Each track of a crawler has a brass core with a motor inside, closed at both ends. At the front end the closure also holds and cools the motor's driver board. One part serves every end. Datum: the core's end face and bore axis.

- Core: 52 mm wide, 65 mm high, 45 mm bore, M3 threads at x ±20, z ±26.
- The belt's guide teeth pass above and below at 31.5 mm from the axis.
- A wheel turns 5.7 mm outside the end face.
- Board: 42 mm across, on 3 mm spacers, with M3 screws at z ±16. A thermal pad of 19 × 24 mm brings up to 8 W.
- 5 bar outside, dry inside.
- 240 a year.

Brass matches the core, so wet metal of one kind meets at the joint, and it spreads the board's heat. The spigot is turned first; then the flange is milled to a rectangle.

- The flange is 3 mm thick, leaving 2.7 mm to the wheel. Countersunk screws keep the outside flat.
- At 51 × 61 mm it stays inside the core's outline, and 1 mm under the belt's guide teeth.
- The spigot is 44.95 mm across and 4.8 mm long, with one O-ring groove. The radial seal needs no even clamping from the corner screws.

Its flat inner face takes the thermal pad. At 3 W/m K the pad costs 0.003 / (3 × 0.019 × 0.024) = 2.2 K/W, or 18 K at 8 W. Two blind M3 holes hold the board and stop 1.3 mm short of the outside. In the rear caps they stay empty.

CAD program (build123d, mm):

```python
"""Core cap. The origin is on the core's end face; z runs along the bore into the core, and y is the height that the brief calls z."""

import math
from functools import cache
from build123d import *

PITCH = {2: 0.4, 2.5: 0.45, 3: 0.5, 4: 0.7, 5: 0.8, 6: 1, 8: 1.25, 10: 1.5, 12: 1.75}
CLEARANCE = {2: 2.4, 2.5: 2.9, 3: 3.4, 4: 4.5, 5: 5.5, 6: 6.6, 8: 9}
SINK = 2.24  # ISO 10642: head across, in diameters
LEAD_IN = 0.5
PLAY = 0.05
GROOVE_W = 2.15
GROOVE_H = 1.15
GUIDE_TIP = 31.5
LANE_FLOOR = GUIDE_TIP - 1
CORE_X = 26
CORE_BORE = 45
CAP_T, CAP_SPIGOT = 3, 4.8
CAP_SCREWS = [(x, z) for x in (-20, 20) for z in (-26, 26)]
TRACK_BOARD_HOLES = [(0, -16), (0, 16)]
X, Y, Z, CUT = Vector(1, 0, 0), Vector(0, 1, 0), Vector(0, 0, 1), Mode.SUBTRACT


def at(point, way=Z, x_dir=None):
    """A place whose z points along way."""
    return Location(Plane(origin=point, z_dir=way, x_dir=x_dir or (Y if abs(Vector(way).X) > 0.9 else X - Vector(way) * Vector(way).X)))


def joined(bends):
    """The face inside a ring of arcs (start, middle, end) with straight lines between them."""
    edges = []
    for (a, m, b), (c, _, _) in zip(bends, bends[1:] + bends[:1]):
        straight = (b - c).length > 1e-4
        if (a - b).length > 1e-4:
            edges.append(Edge.make_three_point_arc(a, m, b if straight else c))
        if straight:
            edges.append(Edge.make_line(b, c))
    with BuildSketch() as sketch:
        make_face(edges)
    return sketch.sketch


def outline(*corners):
    """A polygon of corners (u, v), or (u, v, radius) where one is rounded."""
    points, bends = [Vector(c[0], c[1]) for c in corners], []
    for k, (p, corner) in enumerate(zip(points, corners)):
        if len(corner) == 2:
            bends.append((p, p, p))
            continue
        a, b, r = (points[k - 1] - p).normalized(), (points[(k + 1) % len(points)] - p).normalized(), corner[2]
        half = math.acos(a.dot(b)) / 2
        bends.append((p + a * (r / math.tan(half)), p + (a + b).normalized() * (r / math.sin(half) - r), p + b * (r / math.tan(half))))
    return joined(bends)


def frame(u0, v0, u1, v1, r=0, grow=0):
    """A rectangle between two corners, rounded by r and grown all round."""
    u0, u1, v0, v1 = min(u0, u1) - grow, max(u0, u1) + grow, min(v0, v1) - grow, max(v0, v1) + grow
    return outline(*[(u, v, r + grow) if r else (u, v) for u, v in ((u0, v0), (u1, v0), (u1, v1), (u0, v1))])


def along_z(sketch, a, b, mode=Mode.ADD):
    extrude(Plane.XY.offset(a) * sketch, amount=b - a, dir=Z, mode=mode)


def turned(*corners, axis=Axis.Z, mode=Mode.ADD):
    """Revolves an outline of (radius, place along the axis)."""
    revolve((Plane.XZ if axis == Axis.Z else Plane.XY) * outline(*corners), axis, mode=mode)


@cache
def cutter(*profile):
    with BuildPart() as tool:
        turned((0, profile[0][1]), *profile, *([(0, profile[-1][1])] if profile[-1][0] else []))
    return tool.part


def sunk(points, way, *profile):
    """Cuts a hole of (radius, depth) steps at each point, going in along way."""
    add([at(p, way) * cutter(*profile) for p in points], mode=CUT)


def point_of(d):
    return d / 2 * math.tan(math.radians(20))


def tapped(points, way, d, depth, pitch=None):
    """A blind thread; the tap drill goes two pitches deeper."""
    pitch = pitch or PITCH[d]
    core, end = round(d - pitch + 0.01, 1), depth + 2 * pitch
    sunk(points, way, (d / 2, 0), (d / 2, depth), (core / 2, depth), (core / 2, end), (0, end + point_of(core)))


def countersunk(points, way, d, length, below=0.1):
    r, hole = SINK * d / 2 + below, CLEARANCE[d] / 2
    sunk(points, way, (r, 0), (hole, r - hole), (hole, length))


def ring_groove(r, start):
    """The corners of an O-ring groove in a spigot of radius r."""
    return (r, start), (r - GROOVE_H, start), (r - GROOVE_H, start + GROOVE_W), (r, start + GROOVE_W)


def core_cap_blank():
    with BuildPart() as p:
        r = (CORE_BORE - PLAY) / 2
        turned((0, -CAP_T), (42.5, -CAP_T), (42.5, 0), (r, 0), *ring_groove(r, 1.1), (r, CAP_SPIGOT - LEAD_IN), (r - LEAD_IN, CAP_SPIGOT), (0, CAP_SPIGOT))
    return p.part


with BuildPart() as p:
    add(core_cap_blank())
    along_z(frame(0.5 - CORE_X, -LANE_FLOOR, CORE_X - 0.5, LANE_FLOOR, 3), -CAP_T, CAP_SPIGOT, Mode.INTERSECT)
    countersunk([(x, y, -CAP_T) for x, y in CAP_SCREWS], Z, 3, CAP_T)
    tapped([(x, y, CAP_SPIGOT) for x, y in TRACK_BOARD_HOLES], -Z, 3, 5)

result = p.part
```
